A small drone's guard shell hooks under barbs on the chassis, and it will rattle unless something pushes it upward. I need that something, at four places.

Each place has a level seat on the chassis, 4.8 mm long and 2.8 mm wide. The shell's lower rim passes 0.9 mm above it and covers a strip about 1.6 mm wide along the seat. Each place should push up with about 1.5 N, which together is some 30 times the shell's weight.

The part has to stay on its seat while the shell is lowered from above, and take up the scatter of two plastic mouldings. It works from 0 to 40 °C. We need 120,000 a year.

The gap is only 0.9 mm and varies with two mouldings, so I want a soft spring whose force changes little with height. Firm microcellular urethane foam does that: squeezed by about a third, it pushes back with 0.2 MPa.

I make the pad 1.5 mm thick when free, so the rim squeezes it by 0.6 mm, a little more than a third. It is 4.4 mm long, and the rim covers about 1.6 mm of its width: 4.4 × 1.6 × 0.2 gives at least 1.4 N.

The width is 2.4 mm, more than the rim covers, so that a shell sitting slightly to one side still finds foam. Length and width are each 0.4 mm less than the seat's. The corners have a 0.5 mm radius.

The pads are kiss-cut from self-adhesive sheet, so they come off a liner and stick where they are put.

CAD program (CadQuery, mm):

```python
"""Shell pad."""

import cadquery as cq

SHELL_PAD = (4.4, 2.4, 1.5)
size = SHELL_PAD
corner = 0.5

result = (
    cq.Workplane("XY")
    .box(*size, centered=(True, True, False))
    .edges("|Z")
    .fillet(corner)
)
```
